Each cutting blade of a lawn robot swings freely on one screw, and owners replace the blades every few months.

Datum: lower face of a steel washer in the blade disc; the screw enters upward.
- Washer: 4.3 mm bore, 9 mm outside, 0.8 thick
- Above it: M4 brass insert, 6 mm long, in a hole that ends 8.8 mm above the datum
- Blade: 0.9 mm thick, 6.8 mm hole; it must swing through a full turn without binding, even when dirty
- Pull of the blade: 22 N at 2,500 rpm, with knocks from stones
- A fixed grille lies 7.4 mm below the datum and can be pushed up by 3.2 mm
- Undone with a common hand tool; wet grass, no rust
- 60,000 a year

The blade must stay loose while the screw is tight, so the screw has a shoulder that seats on the washer. The shoulder is 6.5 mm across and 1.4 long. That leaves the blade 0.15 mm of play all round and 0.5 along the axis, enough for some dirt.

The M4 end reaches 7 mm above the washer's lower face. It passes right through the insert and stays clear of the hole's end. The blade pulls only about 1 mm below the seat: 22 N × 0.95 mm on a 3.1 mm core is 7 MPa, so knocks decide, not speed. Nothing in the screw's shape stops those knocks from working it loose, and a loose screw throws its blade. So it goes in with medium thread locker, put on the thread alone, to keep the blade free, and afresh at every change of blades. The locker has to set before the robot mows again; a hand key still undoes it.

The head is 10 mm across and overlaps the blade's hole by 1.6 mm all round. It is 2.6 high and ends 4.0 below the datum, just clear of the grille when that is pushed up. Its edge is bevelled, and it has a 3 mm hexagon socket.

At 60,000 a year I cold head it from 304 stainless wire and roll the thread.

The model, in build123d:

```python
"""Blade screw. M4, with a shoulder that bears on the washer at z = 0; the thread points up."""

import math
from build123d import *

CUT_HEIGHT = 45
DISC_Z = CUT_HEIGHT + 1.4
BLADE_SHANK = 7  # its thread goes in with medium thread locker, afresh at every change of blades


def polar(r, angle, about=(0, 0)):
    return about[0] + r * math.cos(math.radians(angle)), about[1] + r * math.sin(math.radians(angle))


def outline(corners, z=0, grow=0):
    """A closed wire through corners (x, y, radius), counter-clockwise, moved outward by grow."""
    turns = []
    for before, corner, after in zip(corners[-1:] + corners[:-1], corners, corners[1:] + corners[:1]):
        p = Vector(corner[0], corner[1], z)
        a, b = (p - Vector(*before[:2], z)).normalized(), (Vector(*after[:2], z) - p).normalized()
        mitre = Vector(a.Y + b.Y, -a.X - b.X) / (1 + a.dot(b))
        p, side = p + mitre * grow, math.copysign(1, a.cross(b).Z)
        r = max(corner[2] + side * grow, 0.3) if len(corner) > 2 and corner[2] else 0
        run = r * abs(a.cross(b).Z) / (1 + a.dot(b))
        turns.append((p - a * run, p - (mitre - mitre.normalized()) * (side * r), p + b * run, r))
    edges = []
    for (start, middle, end, r), following in zip(turns, turns[1:] + turns[:1]):
        edges += [Edge.make_three_point_arc(start, middle, end)] if r else []
        edges.append(Edge.make_line(end, following[0]))
    return Wire(edges)


def drafted(corners, *levels):
    """A solid on that outline through levels (z, grow)."""
    return Solid.make_loft([outline(corners, z, grow) for z, grow in levels], ruled=True)


def cut(*shapes):
    add(list(shapes), mode=Mode.SUBTRACT)


def hexagon(flats):
    return [polar(flats / math.sqrt(3), 60 * k) for k in range(6)]


def blade_screw_profile(shank):
    shoulder = CUT_HEIGHT - DISC_Z
    return [(0, shoulder - 2.6), (3.6, shoulder - 2.6), (5, shoulder - 1.2), (5, shoulder), (3.25, shoulder), (3.25, 0), (shank, 0), (shank, BLADE_SHANK - 0.4),
            (1.5, BLADE_SHANK), (0, BLADE_SHANK)]


with BuildPart() as screw:
    with BuildSketch(Plane.XZ):
        Polygon(*blade_screw_profile(2), align=None)
    revolve(axis=Axis.Z)
    cut(drafted(hexagon(3), (-5, 0), (-2, 0)))

result = screw.part
```
